A mower blade must be able to slip once its two shear screws have broken, so a disc spring clamps it and the centre bolt must not. This part stands between bolt, spring and blade. Depths count down from the end of the motor's shaft.

- The shaft's end is tapped M12 and lies 5 mm inside the 25 mm bore of a carrier.
- The blade lies against the carrier's lower face. It is 5 mm thick, has a 25 mm bore and must be centred.
- The disc spring below it is 50 mm across with a 25.4 mm bore. It should be held at a height of 2.4 mm, where it pushes with 4.6 kN.
- The bolt has a socket head, 18 mm across and 12 mm high.
- The deck's soles are 16 mm below the blade; nothing may hang lower.
- It turns at 3,000 rpm.
- 200 are needed a year.

If the bolt pressed on the spring directly, the clamping force would depend on the fitter's arm. So this part seats on the shaft's end, and the bolt can be pulled up hard without changing the spring.

It is a hat. The spigot is 12.4 mm long: 5 in the carrier, 5 through the blade and 2.4 through the spring. What the shaft's depth in the carrier and the blade's thickness leave of that length is the spring's height, so all three must be held closely; the bolt's pull has no say in it. At 24.96 mm across, it centres the blade in line with the carrier.

A 36 mm flange, 6 mm thick, holds the spring's inner edge. The bolt's head sinks into a 19 mm counterbore, 12.4 mm deep, so it is covered from grass and stones, and the whole ends 8.4 mm below the blade.

The thinnest wall lies between counterbore and spigot, about 206 mm². The spring's 4.6 kN pulls it with 22 MPa, which is nothing for C45. All of it is round, so it is turned from bar, then zinc plated.

CAD program (build123d, mm):

```python
"""Blade washer."""

from functools import cache
from build123d import *

CLEAR = {3: 3.4, 4: 4.5, 5: 5.5, 6: 6.6, 8: 9, 10: 11, 12: 13.5, 16: 17}
BLADE_T = 5
MOWER_SHAFT = 25
SHAFT_SHORT = 5
DISC_H = 2.4


def profile(points):
    """Half the section of a round piece, from (radius, z) points."""
    return Face(Wire.make_polygon([(r, 0, z) for r, z in points]))


SLIP = 0.04
HAT_NECK, HAT_D, HAT_T, HAT_BORE, HAT_FLOOR = SHAFT_SHORT + BLADE_T + DISC_H, 36, 6, 19, 6
HAT_LINE = [(MOWER_SHAFT / 2 - 0.5, 0), ((MOWER_SHAFT - SLIP) / 2, 0.5), ((MOWER_SHAFT - SLIP) / 2, HAT_NECK), (HAT_D / 2, HAT_NECK), (HAT_D / 2, HAT_NECK + HAT_T - 2), (HAT_D / 2 - 2, HAT_NECK + HAT_T)]


@cache
def make_blade_washer():
    """Centres the blade in the carrier's bore and seats on the shaft's end, so that only the disc spring clamps the blade."""
    with BuildPart() as part:
        revolve(profile([(0, 0), *HAT_LINE, (0, HAT_LINE[-1][1])]), Axis.Z)
        with Locations((0, 0, HAT_LINE[-1][1])):
            CounterBoreHole(CLEAR[12] / 2, HAT_BORE / 2, HAT_LINE[-1][1] - HAT_FLOOR)
    return part.part


result = make_blade_washer()
```
